Lay out and design the plate that carries the controls in a traverser's cabinet. Origin is the middle of the cabinet's floor, which is flat over 692 x 266 mm.

Units, length x width in mm: two terminal strips 130 x 42, inverter 140 x 90, line contactor 55 x 75, supply 99 x 82, logic controller 125 x 85, radio receiver 110 x 70, brake rectifier 50 x 35, brake contactor 45 x 60, safety link 70 x 45. Each has a 4 mm foot, 14 mm longer at both ends, with M4 x 8 screws 7 mm beyond the body on its centreline.

Cables enter at x = -80 from -y and at x = 150 from +y; a terminal strip belongs at each. Two M6 x 16 screws come from below at (-180, -20) and (112, 22), through 10 mm of shelf and floor. An earth stud at (-332, -100) needs 14 mm of bare floor. 20 cabinets a year, one plate each.

Ten units have to be screwed down from above, with no access to the back. Threads in the plate solve that, so it is 6 mm S235, laser cut, tapped and zinc plated.

The thickness suits both screws. An M4 x 8 goes 4 mm deep after the unit's foot and never reaches the cabinet floor. An M6 x 16 has 6 mm left after shelf and floor, and ends flush with the top.

The plate is 630 x 220 mm. The terminal strips stand at the cable entries, at (-80, -70) and (150, 70). The inverter and the supply lie toward opposite ends, and their feet end about 3 mm inside the plate's edges. The two contactors share those ends, and the remaining units fill the middle, clear of the two M6 holes. The cabinet's end walls are still 33 mm away, which leaves the earth stud on bare floor. There are 20 M4 threads, two for each unit.

The model, in OpenSCAD:

```openscad
// Traverser mounting plate.

$fn = 96;

SIDES = [1, -1];
MOUNT = [630, 220];
MOUNT_R = 5;
MOUNT_T = 6;
MOUNT_SCREWS = [[-180, -20], [112, 22]];
UNITS = [
    ["Terminal strip", [130, 42, 48]],
    ["Inverter", [140, 90, 125]],
    ["Line contactor", [55, 75, 85]],
    ["Control supply", [99, 82, 30]],
    ["Logic controller", [125, 85, 60]],
    ["Radio receiver", [110, 70, 50]],
    ["Brake rectifier", [50, 35, 25]],
    ["Brake contactor", [45, 60, 70]],
    ["Safety link", [70, 45, 90]]
];
UNIT_EAR = 7;
TRAV_UNITS = [
    ["Terminal strip", -80, -70],
    ["Terminal strip", 150, 70],
    ["Inverter", 228, -40],
    ["Line contactor", -260, -45],
    ["Control supply", -248, 55],
    ["Logic controller", -95, 40],
    ["Radio receiver", 72, -55],
    ["Brake rectifier", 25, 55],
    ["Brake contactor", 273, 70],
    ["Safety link", 55, 8]
];
unit_hole = 4;
screw_hole = 6;

function unit_size(name) = [for (u = UNITS) if (u[0] == name) u[1]][0];

function unit_screws(units) = [
    for (u = units, s = SIDES)
        [u[1] + s * (unit_size(u[0])[0] / 2 + UNIT_EAR), u[2]]
];

// Round holes, as a 2D cutter.
module holes(points, diameter) {
    for (p = points)
        translate(p) circle(d = diameter);
}

module rounded_rectangle(size, r) {
    offset(r = r)
        square([size[0] - 2 * r, size[1] - 2 * r], center = true);
}

module plate() {
    linear_extrude(height = MOUNT_T)
        difference() {
            rounded_rectangle(MOUNT, MOUNT_R);
            holes(unit_screws(TRAV_UNITS), unit_hole);
            holes(MOUNT_SCREWS, screw_hole);
        }
}

plate();
```
